Between a robot's left shoulder drive and the drive that lifts its arm sideways sits one link. Its zero is on the lifting axis; x points outward, y back, z up.

- Shoulder drive's output: face at x = -56, axis along x at z = 18. It is 40 mm across, with an 18 mm pilot, six M4 threads on a 32 mm circle (one straight up) and a 3 mm dowel on the same circle, toward the back.
- Lifting drive: axis along y through zero, mounting face at y = -22, body 62 mm across and reaching back to y = 30. It has a 44 mm spigot, four M4 threads and two 3 mm dowels on a 54 mm circle, the dowels level with the axis and the threads at 45 degrees to them. The arm's hub turns in front, its face at y = -30.
- A 3 mm cable comes out of the shoulder drive's middle and goes to the back of the lifting drive.

Both drives peak at 50 N m. 400 a year. The output's screws must be reachable once the shoulder drive is in the trunk.

The two axes cross at right angles 18 mm apart, so the link is a ring round one drive with a flat hub on its side. I cast it in A356: the ring, hub and cable way come out nearly finished, and only the seats and holes are machined.

The ring is 80 mm across and 48 wide. Round the 62.8 mm bore it leaves 8.6 mm of wall, which stiffens it against twisting. Toward the hub that wall is cut away behind the front 5 mm, to let in the screws and the cable. There a 5 mm web in front and one each above and below carry the twist, and the upper one is only 3.2 mm thick. The front wall is 7 mm thick and stops 1 mm from the arm's hub. Its two dowels carry 50/0.054 = 930 N each.

The hub's screws can only be turned from outside, across the empty bore, before the lifting drive goes in. Six 6 mm holes in the ring's far wall let the key through. The top screw lies 34 mm above the lifting axis, beyond the bore's 31.4 mm radius, so a small channel opens its hole into the bore.

CAD program (OpenSCAD, mm):

```openscad
// Left shoulder link.

$fn = 180;

SHOULDER_ROLL = [56, 0, -18];
CLEAR = 4.5;  // ISO 273 medium
SINK = 7.6;  // counterbores

// Small drive. Its output face is z = 0 and it reaches back to -length.
SMALL_D = 62;
SMALL_LENGTH = 60;
SMALL_SCREW = 4;  // output and mounting screws
SMALL_PILOT = 18;
SMALL_OUTPUT_CIRCLE = 32;
SMALL_SPIGOT = 44;
SMALL_MOUNT_CIRCLE = 54;
SMALL_DOWEL = 3;  // two pass the torque from the housing to its link

NOSE = 8;
REAM_CLOSE = 0.03;
REAM_SLIP = 0.05;
DOWEL = 3;
JOINT_GAP = 1;  // between links that turn on each other
HUB_T = 5;  // metal under the heads of the output screws
MOUNT_FLOOR = 2.7;  // metal under the heads of the mounting screws
DRIVE_PLAY = 0.4;  // round a housing in its link
SHOULDER_RING_R = 40;
SHOULDER_RING_W = 48;
SHOULDER_DISC_R = 32;
SHOULDER_CHANNEL = [[-26, 20], [11, 20], [11, 33], [-26, 33]];  // opens the top access hole into the drive's bore
SMALL_BOSS = 9.5;

half = SHOULDER_RING_W / 2;
reach = SHOULDER_ROLL[0];
rise = -SHOULDER_ROLL[2];
eps = 0.01;

output_angles = [30:60:330];
mount_angles = [45:90:315];
dowel_angles = [0, 180];

// Frames: z points out of the drive's seat, and from the hub's face into the link.
module on_pitch_hub() {
    translate(-SHOULDER_ROLL) rotate([90, 0, 90]) children();
}

module on_roll_seat() {
    translate([0, -30, 0]) rotate([90, 0, 0]) children();
}

module polar(d, angles) {
    for (a = angles) rotate(a) translate([d / 2, 0, 0]) children();
}

// A round boss or hole between two levels.
module rounds(z0, z1, d) {
    translate([0, 0, z0]) cylinder(h = z1 - z0, d = d);
}

// A polygon with round corners, extruded from the front between two levels.
module prism(z0, z1, corners, radius) {
    rotate([90, 0, 0]) translate([0, 0, z0]) linear_extrude(z1 - z0)
        offset(r = radius) offset(delta = -radius) polygon(corners);
}

module shoulder_link_body() {
    rotate([90, 0, 0]) linear_extrude(SHOULDER_RING_W, center = true) {
        circle(SHOULDER_RING_R);
        polygon([[1 - reach, rise - 25], [-26, -29], [0, 0], [0, SHOULDER_RING_R - 0.5], [1 - reach, rise + 25]]);
    }
    on_roll_seat() rounds(-NOSE, -JOINT_GAP, SMALL_D + 5);
    on_pitch_hub() {
        rounds(0, HUB_T, 2 * SHOULDER_DISC_R + 6);
        polar(SMALL_OUTPUT_CIRCLE, [90]) rounds(reach, reach + 22, SMALL_BOSS);  // round the top access hole
    }
}

module shoulder_link_pockets() {
    prism(-half - 1, half - 5,
        [[HUB_T - reach, rise - 21], [-20, rise - 34], [-10, rise + 6], [-30, rise + 20.2], [HUB_T - reach, rise + 21]], 1);
    prism(-half - 1, SMALL_BOSS / 2, SHOULDER_CHANNEL, 1.5);
}

// What a drive's output needs in the link that it turns: the pilot's bore, the screw holes and a dowel hole.
module hub_cuts() {
    through = HUB_T + 0.5;
    rounds(-eps, through, SMALL_PILOT);
    polar(SMALL_OUTPUT_CIRCLE, output_angles) rounds(-eps, through, CLEAR);
    polar(SMALL_OUTPUT_CIRCLE, [0]) rounds(-eps, through, DOWEL + REAM_SLIP);
}

// What a drive's housing needs: its room, the spigot's bore, counterbored screw holes and dowel holes.
module case_cuts() {
    top = -JOINT_GAP + eps;
    rounds(-SMALL_LENGTH - 1, -NOSE, SMALL_D + 2 * DRIVE_PLAY);
    rounds(-NOSE - 0.5, top, SMALL_SPIGOT);
    polar(SMALL_MOUNT_CIRCLE, mount_angles) {
        rounds(MOUNT_FLOOR - NOSE, top, SINK);
        rounds(-NOSE - 0.2, top, CLEAR);
    }
    polar(SMALL_MOUNT_CIRCLE, dowel_angles) rounds(-NOSE - 0.5, top, SMALL_DOWEL + REAM_CLOSE);
}

// Holes in the ring's far wall, for the driver of the six output screws.
module access_cuts() {
    polar(SMALL_OUTPUT_CIRCLE, output_angles) rounds(26, reach + SHOULDER_RING_R + 1, SMALL_SCREW + 2);
}

difference() {
    shoulder_link_body();
    shoulder_link_pockets();
    on_pitch_hub() {
        hub_cuts();
        access_cuts();
    }
    on_roll_seat() case_cuts();
}
```
